- Air cylinder and stem guide of a diaphragm valve on a block at 180 °C. The cylinder end should run much cooler.
- Heights from the valve seat.
- Clamp ring below: female M14 × 1, top face at 11 mm. High-temperature threadlocker secures the joint.
- Loose nut round this part: 18 mm bore, from 3.5 to 19.5 mm. It is tightened to 35 N m while this part is held with its air port (M5) pointing down. The air fitting goes in afterwards.
- Piston: stem for a 10 mm bore, with a rubber ring at 27 mm; head for a 30 mm bore, from 33 to 41 mm, with a rubber ring at 36 mm that is 30.6 mm across before it is squeezed. It lifts 0.5 mm.
- Cap above: male M32 × 1 from 46 to 60 mm, adjustable, with a lock ring 4 mm thick.
- Air at up to 7.6 bar lifts the piston: 0.76 MPa × 628 mm² = 477 N. A spring shuts it with 110 N.
- A torn diaphragm must show itself outside. The gas side runs under vacuum.
- 80 a year.

One turned piece holds the stem's guide and the cylinder, so both bores are cut in line for a piston that runs in both.

Below the cylinder is a neck 17 mm across with a 10 mm bore. Its 148 mm² of steel passes about a sixth of the heat that a body of the full 36 mm would (939 mm²). 316L is itself a poor conductor. The neck also clears the nut's 18 mm bore, and its end screws into the clamp ring up to a shoulder. Threadlocker holds it there, because the nut's drag on the ring tends to unscrew it.

Even so, the cylinder misses "much cooler". The neck and the piston's stem in it, 148 + 77 = 225 mm² of steel over 11 mm, pass 0.016 × 225 / 11 = 0.33 W/K. The cylinder and its cap have some 6000 mm² of surface, which sheds only about 0.06 W/K to still air. In air at 40 °C the cylinder settles 140 × 0.06 / 0.39 = 22 K below the block, and the joints' resistance may add as much again: it runs at 140 to 160 °C. 
No cure lies within the brief. At 110 °C the cylinder sheds only what 0.06 W/K brings it, and for that the neck would have to be about 60 mm long, 49 mm more than it is. The brief's heights for nut, piston and cap leave it 11 mm, and the chamber's insulation begins 9 mm beyond the cap. A slimmer neck can't do it either: over 11 mm, neck and stem together could have only 0.06 × 11 / 0.016 = 41 mm² of steel, and the relief of the M14 thread alone has 46 mm². Fins would have to give the cylinder 0.33 / 0.06 = 5.5 times its surface.

The lead engineer has to choose: accept a cylinder at up to 160 °C, or make room for 49 mm more of neck and stem, which moves the chamber or the valves. This part is drawn for the first. The rings, their grease, the air fitting and its hose must then all be rated for 180 °C; FKM rings stand 200 °C.

The cylinder wall is 3 mm. At 7.6 bar it sees 0.76 × 15 / 3 = 3.8 MPa, so the M32 thread above decides the outside diameter, not the air. Below that thread a cone narrows from 31 to 30 mm and squeezes the piston's ring gently as it enters.

Two flats 34 mm apart take a spanner against the nut's torque. The M5 air port opens in one of them, and a 2 mm hole leads from it up to the cylinder's floor. Another 2 mm hole through the neck, at 16 mm, opens the room behind the diaphragm to the outside. Under vacuum a torn diaphragm draws air in there: the pressure in the block rises, and helium blown into the gap above the nut finds the leak.

The part in FreeCAD (millimetres):

```python
"""Valve bonnet. Screwed into the clamp ring; a slim neck keeps the air cylinder somewhat cooler than the block."""

import FreeCAD as App
import Part
from FreeCAD import Vector
from math import radians, tan

X, Z = Vector(1, 0, 0), Vector(0, 0, 1)
PITCH = {2.5: 0.45, 3: 0.5, 4: 0.7, 5: 0.8, 6: 1, 8: 1.25}
DRILL_POINT = 118
NECK, NECK_THREAD, NECK_FOOT, ACTUATOR_FLATS, CUP_FOOT, AIR_PORT = 17, 14, 2.5, 34, 22, 27
outside, thread, reach, bore, stem = 36, 32, 6.5, 30, 10
floor, rim = 32, 52
AIR_THREAD = 5
AIR_WAY = 2


def turned(*profile):
    """Revolves a profile of (diameter, z) about z."""
    points = [Vector(d / 2, 0, z) for d, z in profile]
    face = Part.Face(Part.makePolygon(points + points[:1]))
    return face.revolve(Vector(0, 0, 0), Z, 360)


def drill(point, way, d, depth):
    return Part.makeCylinder(d / 2, depth, point, way)


def blind(point, way, d, depth):
    """A hole that ends in the drill's point."""
    tip = Part.makeCone(d / 2, 0, d / 2 / tan(radians(DRILL_POINT / 2)), point + way * depth, way)
    return drill(point, way, d, depth).fuse(tip).removeSplitter()


def tap(point, way, size, depth):
    """A blind tapped hole, drilled three pitches deeper."""
    core = blind(point, way, size - PITCH[size], depth + 3 * PITCH[size])
    return drill(point, way, size, depth).fuse(core).removeSplitter()


def cylinder_bore(start):
    """The cap's thread and its relief, the cylinder and the stem's guide, each with a lead-in for its ring."""
    root, relief = rim - reach, thread + 0.4
    return turned((0, rim), (thread + 0.6, rim), (thread, rim - 0.3), (thread, root), (relief, root), (relief, root - 2),
                  (bore + 1, root - 2), (bore, root - 3.5), (bore, floor), (stem + 1, floor),
                  (stem, floor - 1), (stem, start), (0, start))


cup, root, shoulder = outside, NECK_THREAD - 1.4, 11
bonnet = turned((0, NECK_FOOT), (root, NECK_FOOT), (NECK_THREAD, NECK_FOOT + 0.7), (NECK_THREAD, shoulder - 2), (root, shoulder - 2),
                (root, shoulder), (NECK, shoulder), (NECK, CUP_FOOT), (cup - 1, CUP_FOOT), (cup, CUP_FOOT + 0.5),
                (cup, rim - 0.3), (cup - 0.6, rim), (0, rim))
bonnet = bonnet.cut(cylinder_bore(NECK_FOOT))
for x in (-ACTUATOR_FLATS / 2 - cup, ACTUATOR_FLATS / 2):  # flats to hold it by
    bonnet = bonnet.cut(Part.makeBox(cup, 20, floor - CUP_FOOT, Vector(x, -10, CUP_FOOT)))
bonnet = bonnet.cut(tap(Vector(ACTUATOR_FLATS / 2, 0, AIR_PORT), -X, AIR_THREAD, 5.5))
bonnet = bonnet.cut(blind(Vector(10.2, 0, floor), -Z, AIR_WAY, floor - AIR_PORT))
bonnet = bonnet.cut(drill(Vector(NECK / 2, 0, 16), -X, AIR_WAY, NECK / 2))  # tell-tale behind the diaphragm

result = bonnet
Part.show(result)
```
